Each steered wheel of a household robot has a motor that stands out beside it at ankle height. It needs a guard against kicks, dirt and fingers.

Datum: the motor's axis, with distances measured from the steering axis. The guard sits on a leg plate 72 mm wide, whose outer face is at 36 mm and which has two M4 threads, at (30, 30) and (-30, -30). The motor is 60 mm across and ends at 73 mm. Its 6.5 mm lead, with a 12 mm plug already on it, leaves upwards at 64 mm through a rubber grommet that needs a 14 mm hole. The guard goes on last, over the wired motor.

As the wheel steers, everything must stay within 88 mm of the steering axis. Make 24 a year.

The lead is the awkward part: the guard has to slide on along the motor while the lead already stands out of it. So the upper wall has a slot 7.5 mm wide, open at the leg's end, that runs to the 14 mm grommet hole. The lead passes along it and ends up in the hole. The grommet alone leaves the slot open on top between the leg and the hole, 7.5 mm wide and 21 mm long, and dirt can fall in there on the motor. So a strip of self-adhesive rubber, 15 mm wide and 1 mm thick, is stuck over it once the grommet is in. It reaches from the leg to the grommet, where its end is cut hollow to fit round the collar, and it has 3.75 mm of wall to stick to on either side of the slot. It has to be peeled off before the guard can come off, and a new one goes on afterwards.

The body is milled from 6061 as a square of 72 mm, to match the leg. A round bore of 66 mm leaves 3 mm of air round the motor and 3 mm of wall at the thinnest. The corners stay solid, and two long M4 screws run through opposite ones, with their heads sunk 4 mm deep so that nothing catches.

The end wall is 3 mm thick and stands 1 mm off the motor, so the box ends at 77 mm. Its farthest edge is then √(77² + 36²) = 85 mm from the steering axis, inside the 88 mm. It is tumbled, since hands touch its edges.

The part in build123d (millimetres):

```python
"""Motor box. Its slot passes the motor's lead as the box slides on, and is then closed with a strip of self-adhesive rubber. Z runs along the motor's axis, from the steering axis outwards, and -Y is up."""

from build123d import *

CLEARANCE = {2: 2.4, 2.5: 2.9, 3: 3.4, 4: 4.5, 5: 5.5, 6: 6.6}
LEG_Y = 24
LEG_T = 12
LEG_W = 72
BOX_END, BOX_WALL, BOX_SCREW = 77, 3, 30
GROMMET_D = 14
BOX_LEAD_Y = 64
BOX_SLOT = 7.5
UP, DOWN = (Align.CENTER, Align.CENTER, Align.MIN), (Align.CENTER, Align.CENTER, Align.MAX)


def disc(d, low, high, x=0, y=0, mode=Mode.ADD):
    with Locations((x, y, low)):
        Cylinder(d / 2, high - low, align=UP, mode=mode)


def block(x, y, z, mode=Mode.ADD):
    """A box between pairs of coordinates."""
    with Locations((min(x), min(y), min(z))):
        Box(abs(x[1] - x[0]), abs(y[1] - y[0]), abs(z[1] - z[0]), align=Align.MIN, mode=mode)


def facing(at, way):
    """A place on a face, with its z out of the material."""
    return Plane(origin=at, z_dir=way).location


def spots(points, z, way=1):
    return [facing((x, y, z), (0, 0, way)) for x, y in points]


def drill(d, depth, places):
    with Locations(*places):
        Cylinder(d / 2, depth, align=DOWN, mode=Mode.SUBTRACT)


LEG_OUT = LEG_Y + LEG_T
BOX_SCREWS = [(k * BOX_SCREW, k * BOX_SCREW) for k in (1, -1)]
BOX_CABLE_HOLE = facing((0, -LEG_W / 2, BOX_LEAD_Y), (0, -1, 0))

with BuildPart() as box:
    with BuildSketch(Plane.XY.offset(LEG_OUT)):
        RectangleRounded(LEG_W, LEG_W, 4)
    extrude(amount=BOX_END - LEG_OUT)
    disc(LEG_W - 2 * BOX_WALL, LEG_OUT, BOX_END - BOX_WALL, mode=Mode.SUBTRACT)
    drill(CLEARANCE[4], BOX_END - LEG_OUT, spots(BOX_SCREWS, BOX_END))
    drill(8, 4, spots(BOX_SCREWS, BOX_END))
    drill(GROMMET_D, 8, [BOX_CABLE_HOLE])
    block((-BOX_SLOT / 2, BOX_SLOT / 2), (-LEG_W / 2, 0), (LEG_OUT, BOX_LEAD_Y), Mode.SUBTRACT)

result = box.part
```
